A three-pole 480 V breaker is screwed together from behind, which leaves live screw heads in a recess in its back. Earthed screw heads stand 3.7 mm behind that back. Please design the part that seals the heads in.

The back face measures 88.7 × 128.7 mm, without the wire spouts at one end. Centred in it is the recess, 83 × 99 mm, with the heads ending about 3 mm below the face. Two barriers, each 3 mm thick, run along it 15 mm either side of the centreline and end level with the face, so that each pole has its own chamber.

Four steel standoffs, 7.1 mm in diameter, bear on the back face at ±15 mm across and ±56 mm along. They carry the breaker, and their seats must stay hard. The part itself carries no load. It goes on after the last screw, 20,000 times a year.

Nothing loads this part, so a film is enough: polycarbonate of flame class V0, 0.5 mm thick, glued to the breaker's back.

It measures 88 × 128 mm, just inside the edge of the back face. That leaves a glued border of (88 − 83) / 2 = 2.5 mm along the sides and 14.5 mm at the ends. The film also sticks to both barriers, so it closes each pole's chamber separately and not just the recess as a whole.

Four 8.1 mm holes clear the standoffs by 0.5 mm all round. The standoffs then bear on the case itself; with film under them, the mounting screws would slacken as it crept.

The outline is flat with corners of 2 mm radius, so a steel-rule die cuts it and the four holes from film in one stroke.

The part in FreeCAD (millimetres):

```python
"""Back sheet. It seals the live screw heads into the breaker's back."""

import FreeCAD as App
import Part
from FreeCAD import Vector

STANDOFF_D = 7.1
BREAKER_POLE = 30
BACK_SHEET = (88, 128, 0.5)
BREAKER_HOLES = [(s * BREAKER_POLE / 2, y) for s in (-1, 1) for y in (-56, 56)]

width, height, thickness = BACK_SHEET
sheet = Part.makeBox(width, height, thickness, Vector(-width / 2, -height / 2, -thickness))
corners = [e for e in sheet.Edges if e.BoundBox.ZLength > thickness / 2]
sheet = sheet.makeFillet(2, corners)

holes = [
    Part.makeCylinder((STANDOFF_D + 1) / 2, thickness + 2, Vector(x, y, -thickness - 1))
    for x, y in BREAKER_HOLES
]
result = sheet.cut(holes)
Part.show(result)
```
